We need 100,000 a year of the top cover for a palm-sized indoor quadcopter, which closes the body and holds the upper ends of four 7 mm motors against 0.17 N of lift and 1.05 mN m each, in crashes and at 5 °C. Measured from the craft's centre at floor level, the motors stand at x and y ±32.5 with tops at z 29 and 1 mm shafts, under 4.7 mm propeller hubs that start at z 32.5; the lower shell is 45.5 square with its rim at z 20.6, climbing at 40° to z 29 round cups 16 mm wide inside at the motors, each with a 3 mm boss outboard up to z 27.5, and offers lips 7.0 either side of each diagonal and towers at radius 31.5 with tops at z 24, from which 1.4 mm screws, driven from below, stand up 3.3 mm. At the rear wall, y 22.75, a socket 6.2 wide reaches from z 21.4 to 24.8 at x 0, a switch knob 1.3 wide and 0.8 high travels 1.5 about x -7.7, z 22.1, and a 3 mm lamp looks out at x 7.7, z 23.3.

This cover must be light, survive cold knocks and grip four motors, so it is moulded in impact-grade PP with a 0.72 mm wall.

Each motor enters a 7.2 mm socket, 3 mm deep, whose six crush ribs measure 6.75 mm across. They stay 0.1 to 0.35 mm tight over the can's tolerance and resist 1.05 mN m / 3.5 mm = 0.3 N. The socket's roof stops the motor from lifting. A 7.1 mm recess above leaves that roof 0.72 mm thick instead of a solid plug, and gives the propeller hub room. A 3 mm hole passes the shaft.

Four 3 mm bosses hang from the arms with 1.1 mm pilots, so the screws get about 3.3 mm of depth and no head shows on top. The arm walls slip over the lower shell's lips with 0.2 mm to spare.

The rear openings are notches that run out at the rim. With everything drawn vertically, a two-plate mould without slides will do. Two raised chevrons cross the deck.

CAD program (FreeCAD, mm):

```python
"""Upper shell."""

import math
import FreeCAD as App
import Part
from FreeCAD import Vector

PATTERN = 65
ARM = PATTERN / math.sqrt(2)
WALL = 0.7
SKIN = WALL + 0.02  # outer wall, kept just over the least that fills
DRAFT = 1
RIB_DRAFT = 0.6
PLAY = 0.1
FIT = 0.2  # between two mouldings, each side
BODY = 45.5
RIM_Z = 20.6
SHOULDER_Z = 29
DECK_Z = 31.7
ARM_WIDTH = 16.4
ARM_ROOT = 24
ARM_TAPER = 1.8
SHOULDER_FALL = 3.9
CREST_START, CREST_END, CREST_Z, CREST_BLEND = 28.5, 38, 30.7, 50
POD_R, POD_SHOULDER_Z, POD_NECK, POD_TOP_R, POD_TOP_Z, POD_EDGE = 7.7, 27.5, (6.5, 28.8), 6.1, 32.3, 1.2
POD_RECESS_D, POD_BLEND = 7.1, 0.6
CHEVRON_TIP, CHEVRON_LENGTH, CHEVRON_BAR, CHEVRON_HEIGHT, CHEVRON_FLANK = 2, 17, 3.2, 1.1, 1
HOOD_WIDTH = 13
SEAM_ANGLE = 40
SKIRT_END, SKIRT_TOP_Z = ARM - 6.2, 26.9  # the skirt ends inside the cup
SOCKET_Z, SOCKET_BORE, BUSH_HOLE_D = 26, 7.2, 3
GRIP_D = 6.75
GRIP_RIB = 0.8
SEAT_Z = 26
MOTOR_D, MOTOR_LENGTH, MOTOR_Z = 7, 20, 9
PILOT_D = 1.1
BOSS_D = 3
LEAD_IN = 0.25
TOWER_AT = 31.5
TOWER_TOP_Z = 24
BOARD_Z, BOARD_THICK = RIM_Z, 0.8
INLET_SIZE = (7, 6.2, 3.4)
SWITCH_AT, SWITCH_SIZE, SWITCH_TRAVEL, KNOB = (-7.7, 19.6), (6.7, 2.6, 1.4), 1.5, (1.3, 2.5, 0.8)
LAMP_D = 3
LAMP_RIM = (3.8, 1)
TAIL_LAMP_AT = (7.7, 17)
BOARD_TOP_Z = BOARD_Z + BOARD_THICK
MOTOR_TOP_Z = MOTOR_Z + MOTOR_LENGTH
ORIGIN = Vector(0, 0, 0)
Z_DIR = Vector(0, 0, 1)


def tan(angle):
    return math.tan(math.radians(angle))


def polar(shape, count, start=0):
    """Copies of a shape spread evenly around the z axis."""
    return [shape.rotated(ORIGIN, Z_DIR, start + i * 360 / count) for i in range(count)]


def arms(shape, radius=0):
    """Copies of a shape on the four diagonals, x pointing outward."""
    return polar(shape.translated(Vector(radius, 0, 0)), 4, 45)


def polygon_face(points):
    return Part.Face(Part.makePolygon(points + points[:1]))


def square(half):
    return [(-half, -half), (half, -half), (half, half), (-half, half)]


def drafted(corners, z0, z1, draft=DRAFT):
    """A prism on counter-clockwise corners at z0 whose sides lean inward toward z1."""
    lean = abs(z1 - z0) * tan(draft)
    lower = [Vector(x, y, z0) for x, y in corners]
    upper = []
    for i, corner in enumerate(lower):
        before = (corner - lower[i - 1]).normalize()
        after = (lower[(i + 1) % len(lower)] - corner).normalize()
        upper.append(corner + (after - before) * (lean / before.cross(after).z) + Vector(0, 0, z1 - z0))
    if z1 < z0:
        lower, upper = upper, lower
    # every face looks outward
    sides = [polygon_face([lower[i - 1], lower[i], upper[i], upper[i - 1]]) for i in range(len(lower))]
    return Part.makeSolid(Part.makeShell([polygon_face(lower[::-1]), polygon_face(upper)] + sides))


def arm_half(x):
    return ARM_WIDTH / 2 - (x - ARM_ROOT) * tan(ARM_TAPER)


def taper_pin(d, z0, z1, draft=RIB_DRAFT):
    """A round pin of diameter d at z0 that widens toward z1."""
    return Part.makeCone(d / 2, d / 2 + (z1 - z0) * tan(draft), z1 - z0, Vector(0, 0, z0))


def arm_skin(inset):
    """One faceted arm along x with its round pod, or with an inset the room in it."""
    low = RIM_Z - 2
    spread = (RIM_Z - low) * tan(DRAFT) - inset
    start = ARM_ROOT - 8
    deck, crest = DECK_Z - inset, CREST_Z - inset
    arm = drafted([(start, -arm_half(start) - spread), (ARM, -arm_half(ARM) - spread),
                   (ARM, arm_half(ARM) + spread), (start, arm_half(start) + spread)], low, deck)

    shoulder = [Vector(x, arm_half(x) - (z - RIM_Z) * tan(DRAFT), z)
                for x, z in ((x, SHOULDER_Z - (x - ARM_ROOT) * tan(SHOULDER_FALL)) for x in (ARM_ROOT, ARM))]
    normal = (shoulder[1] - shoulder[0]).cross(Vector(0, 1, -1)).normalize()
    origin = shoulder[0] - normal * inset
    for side in (1, -1):
        facet = Part.makeBox(200, 200, 50, Vector(-100, -100, 0))
        facet.Placement = App.Placement(Vector(origin.x, side * origin.y, origin.z),
                                        App.Rotation(Z_DIR, Vector(normal.x, side * normal.y, normal.z)))
        arm = arm.cut(facet)

    # the crest falls from the deck toward the pod
    blend = CREST_BLEND - inset
    slope = math.atan2(DECK_Z - CREST_Z, CREST_END - CREST_START)
    blend_x = CREST_START - blend * math.tan(slope / 2)
    bend = [Vector(blend_x + blend * math.sin(a), -ARM_WIDTH, deck - blend + blend * math.cos(a))
            for a in (0, slope / 2, slope)]
    rest = [Vector(x, -ARM_WIDTH, z) for x, z in
            ((CREST_END, crest), (ARM, crest), (ARM, deck + 1), (start, deck + 1), (start, deck))]
    fall = Part.Wire([Part.Arc(*bend).toShape(), Part.makePolygon([bend[2]] + rest + [bend[0]])])
    arm = arm.cut(Part.Face(fall).extrude(Vector(0, 2 * ARM_WIDTH, 0)))

    pod_top = POD_TOP_Z - 1.5 * inset
    pod_shoulder_r = POD_R - (POD_SHOULDER_Z - RIM_Z) * tan(DRAFT)
    profile = [(0, low), (POD_R + spread, low), (pod_shoulder_r - inset, POD_SHOULDER_Z - 0.4 * inset),
               (POD_NECK[0] - inset, POD_NECK[1] - 0.4 * inset), (POD_TOP_R - 0.85 * inset, pod_top), (0, pod_top)]
    pod = polygon_face([Vector(ARM + r, 0, z) for r, z in profile]).revolve(Vector(ARM, 0, 0), Z_DIR, 360)
    rim = [e for e in pod.Edges if isinstance(e.Curve, Part.Circle) and abs(e.CenterOfMass.z - pod_top) < 0.001]
    pod = pod.makeFillet(POD_EDGE - inset, rim)
    arm = arm.fuse(pod).removeSplitter()

    # the crest blends into the pod's neck
    if not inset:
        neck = [e for e in arm.Edges if isinstance(e.Curve, Part.Circle) and abs(e.CenterOfMass.z - CREST_Z) < PLAY]
        arm = arm.makeFillet(POD_BLEND, neck)
    return arm


def upper_skin(inset=0):
    """Deck, hood and arms as one solid, or with an inset the room in them."""
    low, deck = RIM_Z - 2, DECK_Z - inset
    half = BODY / 2 + (RIM_Z - low) * tan(DRAFT) - inset
    chamfer = DECK_Z - SHOULDER_Z - inset * (1 - tan(22.5))
    chamfer_draft = 45 + DRAFT / 2
    chamfer_half = half - chamfer + (deck - low) * (tan(chamfer_draft) - tan(DRAFT))
    skin = drafted(square(half), low, deck).common(drafted(square(chamfer_half), low, deck, chamfer_draft))
    # the deck's corners give way to the arms
    reach = ARM_ROOT + 1
    skin = skin.common(Part.makeBox(2 * reach, 2 * reach, DECK_Z + 1, Vector(-reach, -reach, 0)).rotated(ORIGIN, Z_DIR, 45))
    side = HOOD_WIDTH / 2 - inset
    hood = drafted([(-side, 0), (side, 0), (side, half), (-side, half)], low, deck)
    skin = skin.fuse(hood).removeSplitter()
    return skin.multiFuse(arms(arm_skin(inset))).removeSplitter()


def chevron(inset=0):
    """One of the two raised chevrons that make the X on the deck."""
    def outline(grow, z):
        tip, length, bar = CHEVRON_TIP - grow * math.sqrt(2), CHEVRON_LENGTH + 2 * grow, CHEVRON_BAR + 2 * grow
        run, across = length / math.sqrt(2), bar / math.sqrt(2)
        side = [(tip + run, run), (tip + run + across, run - across)]
        points = [(tip, 0), *((x, -y) for x, y in side), (tip + 2 * across, 0), *side[::-1], (tip, 0)]
        return Part.makePolygon([Vector(x, y, z) for x, y in points])
    return Part.makeLoft([outline(grow - 0.4 * inset, z - inset)
                          for z, grow in ((DECK_Z, CHEVRON_FLANK), (DECK_Z + CHEVRON_HEIGHT, 0))], True, True)


def below_skirt(reach=100):
    """All that lies under the upper shell's rim, which climbs toward each pod."""
    rise = SKIRT_TOP_Z - RIM_Z
    top = SKIRT_END + rise / tan(SEAM_ANGLE)
    corner = top * math.sqrt(2)
    land = Part.makeBox(2 * reach, 2 * reach, reach, Vector(-reach, -reach, SKIRT_TOP_Z - reach))
    return land.cut(drafted([(corner, 0), (0, corner), (-corner, 0), (0, -corner)], SKIRT_TOP_Z, RIM_Z, 90 - SEAM_ANGLE))


def rear_ports():
    """Notches in the rear wall for the switch's knob, the cell's socket and the tail lamp."""
    gap = FIT + PLAY
    lamp_top = BOARD_TOP_Z + LAMP_RIM[0] / 2 + LAMP_D / 2 + gap
    y = BODY / 2 - 1.5 * WALL
    faces = []
    for x, width, height in ((SWITCH_AT[0], KNOB[0] + SWITCH_TRAVEL, SWITCH_SIZE[2] + PLAY), (0, INLET_SIZE[1], INLET_SIZE[2] + gap)):
        side = [(width / 2 + gap + PLAY, RIM_Z - 1), (width / 2 + gap, BOARD_TOP_Z + height)]
        faces.append(polygon_face([Vector(x + u, y, z) for u, z in side] + [Vector(x - u, y, z) for u, z in side[::-1]]))
    x, r = TAIL_LAMP_AT[0], LAMP_D / 2 + gap
    right, left = Vector(x + r, y, lamp_top - r), Vector(x - r, y, lamp_top - r)
    arch = Part.Arc(right, Vector(x, y, lamp_top), left).toShape()
    legs = Part.makePolygon([left, Vector(x - r, y, RIM_Z - 1), Vector(x + r, y, RIM_Z - 1), right])
    faces.append(Part.Face(Part.Wire([arch, legs])))
    return [face.extrude(Vector(0, 3 * WALL, 0)) for face in faces]


def screw_boss(face_z, roof_z):
    """A boss that hangs from the roof, its pilot hole cored up to the wall and led in."""
    pilot = PILOT_D / 2
    lean = (roof_z - face_z) * tan(RIB_DRAFT)
    profile = [(pilot - lean, roof_z + WALL / 3), (pilot, face_z + LEAD_IN), (pilot + LEAD_IN, face_z), (BOSS_D / 2, face_z),
               (BOSS_D / 2 + 1.2 * lean, roof_z + WALL / 3)]
    return polygon_face([Vector(r, 0, z) for r, z in profile]).revolve(ORIGIN, Z_DIR, 360)


def skirt_notch():
    """Clears the boss outboard in the lower shell's cup, in the pod's frame."""
    width = BOSS_D + 2 * FIT
    return Part.makeBox(3 * WALL, width, BOSS_D / 2, Vector(POD_R - 2 * WALL, -width / 2, SEAT_Z + FIT))


def motor_seat():
    """The bore for the top of a motor, with six crush ribs and a lead-in."""
    base = Vector(0, 0, SOCKET_Z)
    depth = MOTOR_TOP_Z - SOCKET_Z
    rib = Part.makeBox(1, GRIP_RIB, depth, Vector(SOCKET_BORE / 2 - 0.5, -GRIP_RIB / 2, SOCKET_Z))
    seat = Part.makeCylinder(SOCKET_BORE / 2, depth, base).cut(polar(rib, 6))
    seat = seat.fuse(Part.makeCylinder(GRIP_D / 2, depth, base)).removeSplitter()
    seat = seat.fuse(Part.makeCone(MOTOR_D / 2 + 0.3, MOTOR_D / 2 - 0.2, 0.5, base)).removeSplitter()
    return seat.fuse(Part.makeCylinder(BUSH_HOLE_D / 2, POD_TOP_Z - SOCKET_Z, base)).removeSplitter()


def make_upper_shell():
    socket = taper_pin(SOCKET_BORE + 2 * SKIN, SOCKET_Z, POD_TOP_Z - WALL, DRAFT)
    recess = taper_pin(POD_RECESS_D, MOTOR_TOP_Z + SKIN, POD_TOP_Z + 1, DRAFT)
    crest_z = DECK_Z - (DECK_Z - CREST_Z) * (TOWER_AT - CREST_START) / (CREST_END - CREST_START)
    shell_boss = screw_boss(TOWER_TOP_Z, crest_z - SKIN)
    shell = upper_skin().cut(upper_skin(SKIN)).cut(below_skirt())
    shell = shell.multiFuse(polar(chevron(), 2)).removeSplitter()
    shell = shell.cut(polar(chevron(SKIN), 2)).removeSplitter()
    # motor sockets
    shell = shell.multiFuse(arms(socket, ARM)).removeSplitter()
    for tool in (recess, skirt_notch(), motor_seat()):
        shell = shell.cut(arms(tool, ARM))
    # bosses for the shell screws
    shell = shell.multiFuse(arms(shell_boss, TOWER_AT)).removeSplitter()
    return shell.cut(rear_ports()).removeSplitter()


result = make_upper_shell()
Part.show(result)
```
